- Connects three vacuum hoses to a gripper in one push, and must not fit any other way. Each hose works a different function.
- Datum: the lowest of three parallel barbed unions; all positions are in the plane across them.
- Unions: at 0/0, -8.5/6 and -4.5/16 mm. Each barb is 5.5 mm long, 2.4 mm thick at its neck and 3 mm at its shoulder, and stands on a 7 mm hexagon. The three hexagons are level.
- Hoses: silicone, 4 mm outside and 2 mm inside, arriving in line with the barbs. They stay in this part for good.
- A flat disc lies 8 mm below the datum. Under this part it carries a sole, whose top is 5.1 mm below the datum, and an upright M6 button-head screw. The screw's axis is at -8.3 mm, 12.7 mm out from the hexagons, and its top is 0.7 mm below the datum.
- A pedestal rises beyond the other two unions, at -14 to -18 mm.
- Vacuum down to 80 kPa below atmosphere; pulled off and pushed on by hand.
- Ten a year.

Three loose hoses can be swapped; three bores in one block can't, so long as all three barbs must enter. The unions' pitches are 10.4, 10.8 and 16.6 mm, and the long side allows only one position on all three. Turned over, the hoses would face the unions.

A plain triangular block, though, also goes on two barbs alone, and so misses the brief: half a turn round, it sits on the long pair with two hoses swapped, and the third barb stands bare, 1.6 mm beside it. The short pitches, only 0.4 mm apart, can be mixed up likewise. So the outline has two more corners, at 8/7 and 6/14 mm. Of the seven wrong positions on two barbs, three bring the bare barb to 4/10, 8/7 or 6/14 mm of the block, where it meets solid silicone and holds the block off; in the other four the disc or the pedestal does.

The outline doesn't stop one bore from being pushed on one barb, with the block turned aside and the other two barbs bare. A wall round the unions, on the gripper, would; whether it is needed is for the lead engineer to say.

The block must stretch over barbs yet keep its pitches, so it is 60 Shore A silicone, pressed round three pins. The hoses are silicone too, and bond well to it.

Its outline runs round the three unions and the two further corners with 3.5 mm added all round, which stays 1.6 mm clear of the sole and about 0.9 mm clear of the screw's head. It is 11.5 mm long. From the hose side, each socket is 4.2 mm wide and 5 mm deep, with a lead-in, and keeps 1.4 mm of wall at the corners. The other 6.5 mm is a 2.2 mm bore, which takes the whole barb with 1 mm to spare before the hose's end. The bore is 0.2 mm under the barb's neck and 0.8 mm under its shoulder, so it seals and grips without a clip. The flat face rests on the three hexagons.

CAD program (FreeCAD, mm):

```python
"""Hose plug. Ends the three supply hoses, and goes on the three unions in one way only.
The brief's datum, the lowest union, is at x = 26, z = 18; z is up. The hexagons' outer faces are at y = -5, and the hoses leave toward -y."""

import FreeCAD as App
import Part
from FreeCAD import Vector

FIT = 0.3  # how much each lead-in adds to the socket's radius
LEAD = 0.5  # lead-in chamfers
RIB_T = 6
PORTS = {"cup": (17.5, 24), "fingers": (26, 18), "palm": (21.5, 34)}  # x, z of the three unions
SOCKET_D, SOCKET_L = 4.2, 5  # where a tube is bonded in
UNION_HEX = (7, 2)
PLUG_R, PLUG_L, PLUG_BORE = 3.5, 11.5, 2.2
PLUG_STOPS = [(34, 25), (32, 32)]  # x, z of two more corners: solid, so that a bare barb holds the plug off when it is put on two unions wrongly
PLUG_Y = -RIB_T / 2 - UNION_HEX[1]
PORT_PLACES = [App.Placement(Vector(x, -RIB_T / 2, z), App.Rotation(Vector(1, 0, 0), 90)) for x, z in PORTS.values()]


def xz_face(points, y=0):
    """A polygon's face from its x, z corners, at y."""
    corners = [Vector(x, y, z) for x, z in points]
    return Part.Face(Part.makePolygon(corners + corners[:1]))


def port_outline(y, radius, more=()):
    """The triangle of the three ports, with any more corners between fingers and palm, grown by radius."""
    outline = xz_face([PORTS["palm"], PORTS["cup"], PORTS["fingers"], *more], y)
    return outline.makeOffset2D(radius).Faces[0]


def tube_socket(bore, depth):
    """The room for a bonded tube, below z = 0: a lead-in, the socket with its bond line, and the air's way beyond."""
    r = SOCKET_D / 2
    profile = xz_face([(0, 0), (r + FIT, 0), (r, -LEAD), (r, -SOCKET_L), (bore / 2, -SOCKET_L), (bore / 2, -depth), (0, -depth)])
    return profile.revolve(Vector(0, 0, 0), Vector(0, 0, 1), 360)


plug = port_outline(PLUG_Y, PLUG_R, PLUG_STOPS).extrude(Vector(0, -PLUG_L, 0))
socket = tube_socket(PLUG_BORE, PLUG_L)
outer_end = App.Placement(Vector(0, 0, UNION_HEX[1] + PLUG_L), App.Rotation())
for place in PORT_PLACES:
    plug = plug.cut(socket.transformed((place * outer_end).toMatrix()))

result = plug.removeSplitter()
Part.show(result)
```
